A robot's pedestal stands on a 600 x 320 mm foot, bolted down by M20 screws. Its two upright side plates have their outer faces 200 mm apart, so the foot reaches 60 mm past each. Design the stiffener that ties a side plate to that projecting strip; each side gets two, 145 mm either side of the middle.

The bolts lie 30 mm outside the plate's face, at 75 and 272 mm from the middle, and levelling screws at 230. Spanners must reach them all. A fillet weld already runs along the corner between plate and foot.

When the arm reaches out and accelerates, each stiffener passes about 12 kN from the plate to the bolts, in either direction. We use 480 a year.

This is a flat triangle of 10 mm S235, laser-cut and welded on two edges. It needs no bend or machining, only a bevel ground along the edge on the foot, which isn't drawn.

It stands 55 mm out, which leaves 5 mm of foot for the weld to end on, and 150 mm high. The 12 kN acts 30 mm from the plate: 360 N m. The edge on the plate is 142 mm long after its corner cut, so W = 10 x 142² / 6 = 33,600 mm³ and the bending stress there is 11 MPa. The edge on the foot works harder: it is 55 - 8 = 47 mm long and takes the 12 kN straight, so 12,000 / (47 x 10) = 26 MPa on average. That is a ninth of S235's yield, but the load reverses as the arm works, so the weld's fatigue decides, over a range of 51 MPa. Plain fillets crack from the root: two with 5 mm throats have the same 470 mm² and bear a range of only about 36 MPa for two million cycles. A weld right through the plate bears about 70, so this edge must be bevelled from both sides and welded through.

The inner corner is cut off by 8 mm, so that the piece clears the weld already there. Both tips end in a 12 mm blunt edge instead of a point, which would burn away in welding.

At 145 mm from the middle its face is 65 mm from the nearest bolt's centre and 80 mm from the levelling screw's, enough for a socket. The shape is symmetrical through its thickness, so one piece serves all four places.

The part in build123d (millimetres):

```python
"""Gusset. The origin is the corner between the side plate's outer face and the foot's top, at mid-thickness; Y points away from the plate, Z up."""

import math
from build123d import *

X = Vector(1, 0, 0)
Y = Vector(0, 1, 0)
SIDE_T = 10
GUSSET = (55, 150)


def outline(plane, corners):
    """A polygon; a third number rounds that corner."""
    with BuildSketch(plane) as sketch:
        with BuildLine():
            ends = []
            for a, b, c in zip([corners[-1], *corners], corners, [*corners[1:], corners[0]]):
                corner = Vector(*b[:2])
                back, on = (Vector(*a[:2]) - corner).normalized(), (Vector(*c[:2]) - corner).normalized()
                radius, half = b[2] if len(b) > 2 else 0, math.radians(back.get_angle(on)) / 2
                ends.append((corner + back * radius / math.tan(half), corner + on * radius / math.tan(half)))
                if radius:
                    ThreePointArc(ends[-1][0], corner + (back + on).normalized() * (radius / math.sin(half) - radius), ends[-1][1])
            for (_, start), (end, _) in zip(ends, [*ends[1:], ends[0]]):
                if (end - start).length > 1e-6:
                    Line(start, end)
        make_face()
    return sketch.sketch


def prism(axis, span, corners, mode=Mode.ADD):
    """An outline in the other two coordinates, extruded along an axis."""
    low, high = sorted(span if isinstance(span, tuple) else (-span, span))
    plane = Plane.YZ.offset(low) if axis == X else Plane.XZ.offset(-low) if axis == Y else Plane.XY.offset(low)
    extrude(outline(plane, corners), high - low, dir=axis, mode=mode)


with BuildPart() as piece:
    prism(X, SIDE_T / 2, [(8, 0), (GUSSET[0], 0), (GUSSET[0], 12), (12, GUSSET[1]), (0, GUSSET[1]), (0, 8)])

result = piece.part
```
